- Turns the drive of a toy gearbox through a right angle, from a cross shaft to a lengthwise drill shaft, and speeds it up about 2.4 times.
- Datum: the plane that holds the drill shaft's axis. The cross shaft stands square to it, and the two axes meet.
- Mating pinion: 10 teeth, module 0.5, 20 degrees, 6.0 mm over its tips and 3.7 at its roots. It lies 3.7 to 7.7 mm from the cross shaft's axis.
- Cross shaft: hexagon bar, 1.5 mm across flats, ending 8.0 mm above the datum. This end has no other support. The shaft can shift 0.2 mm endwise, either way.
- Bearing: a bore of 4.4 mm in the housing, from 5.6 to 9.7 mm above the datum. A child closes that housing over the gear without seeing it.
- Torque: 12 mN m if the drill jams. Speed: 58 rpm.
- 200,000 a year, for dry running.

The step-up of 2.4 on a 10-tooth pinion asks for 24 teeth, on a ring from 5.6 to 6.6 mm radius. A jam puts about 12 / 6.1 = 2 N on them.

It is moulded in acetal, with the teeth and the socket in one half of the mould. The teeth taper from 1.0 mm at the root to 0.25 at the tip, which gives flanks of about 20 degrees to suit the pinion. Their tips lie 2.1 mm above the datum and their roots 3.15, so 0.25 and 0.15 mm stay clear of the pinion as drawn. The shaft's end play of 0.2 mm can use up the 0.15, and the pinion's tips then touch the roots. Under load the sloping flanks push the gear away from the pinion and against its bearing, with about 2 x tan 20° = 0.7 N.

The hub is also the journal: 4.2 mm in the 4.4 mm bore, so the shaft end needs no bearing of its own. Its end has a 0.7 mm chamfer, which finds the bore when the housing closes blind. The hexagon socket has 0.06 mm of play to slide on by hand, and ends at 8.0 mm, where the shaft bottoms. The back of the gear stops 0.2 mm short of the bearing's face.

The part in CadQuery (millimetres):

```python
"""Crown gear, teeth down. Z = 0 is the datum, and Z runs up along the cross shaft. Drops onto that shaft until it bottoms; the hub is the journal of this end."""

import math
import cadquery as cq

CORE_LEAN = math.tan(math.radians(0.6))
LEAD_IN, FUNNEL = 0.3, 0.7  # chamfers at the socket's mouth and on the hub's end; the second finds the bearing when the housing is closed blind
HUB_D, HUB_END = 4.2, 7  # the hub's diameter; the far end of the cross shaft, below the datum
HEX_AF = 1.5
SHORT_SHAFT_L = 15
HEX_PLAY = 0.06
CROWN_TEETH = 24
CROWN_R = (5.6, 6.6)
CROWN_TOOTH = (0.25, 1.0)  # thickness at the tip and at the root
CROWN_TIP, CROWN_ROOT, CROWN_WEB, CROWN_BACK, CROWN_TOP = 2.1, 3.15, 4.2, 5.4, 9  # heights above the datum

SHORT_SHAFT_END = SHORT_SHAFT_L - HUB_END


def lead_in(d, at, size=LEAD_IN):
    """The chamfer at the mouth of a bore that runs up from at."""
    radius, length = d / 2 + size, size + 0.1
    return cq.Workplane(obj=cq.Solid.makeCone(radius, radius - length, length, cq.Vector(0, 0, at)))


inner, outer = CROWN_R
tip, root = (t / 2 for t in CROWN_TOOTH)
tooth = (
    cq.Workplane("YZ", origin=(inner - 0.5, 0, 0))
    .polyline([(-tip, CROWN_TIP), (tip, CROWN_TIP), (root, CROWN_ROOT), (-root, CROWN_ROOT)])
    .close()
    .extrude(outer - inner + 1)
)
teeth = (
    cq.Workplane("XY")
    .polarArray(0, 0, 360, CROWN_TEETH)
    .eachpoint(lambda loc: tooth.val().moved(loc), True)
)
teeth = cq.Workplane("XY").circle(outer).circle(inner).extrude(CROWN_BACK).intersect(teeth)

# hub, web and rim
crown = (
    cq.Workplane("XZ")
    .polyline([
        (0, CROWN_ROOT), (HUB_D / 2, CROWN_ROOT), (HUB_D / 2, CROWN_WEB), (inner, CROWN_WEB), (inner, CROWN_ROOT), (outer, CROWN_ROOT),
        (outer, CROWN_BACK), (HUB_D / 2, CROWN_BACK), (HUB_D / 2 - CORE_LEAN * (CROWN_TOP - CROWN_BACK), CROWN_TOP), (0, CROWN_TOP),
    ])
    .close()
    .revolve(360, (0, 0, 0), (0, 1, 0))
    .faces(">Z").edges().chamfer(FUNNEL)
    .union(teeth)
)
socket = cq.Workplane("XY").polygon(6, 2 * (HEX_AF + HEX_PLAY) / math.sqrt(3)).extrude(SHORT_SHAFT_END)
crown = crown.cut(socket).cut(lead_in(HEX_AF + 0.1, CROWN_ROOT))

result = crown
```
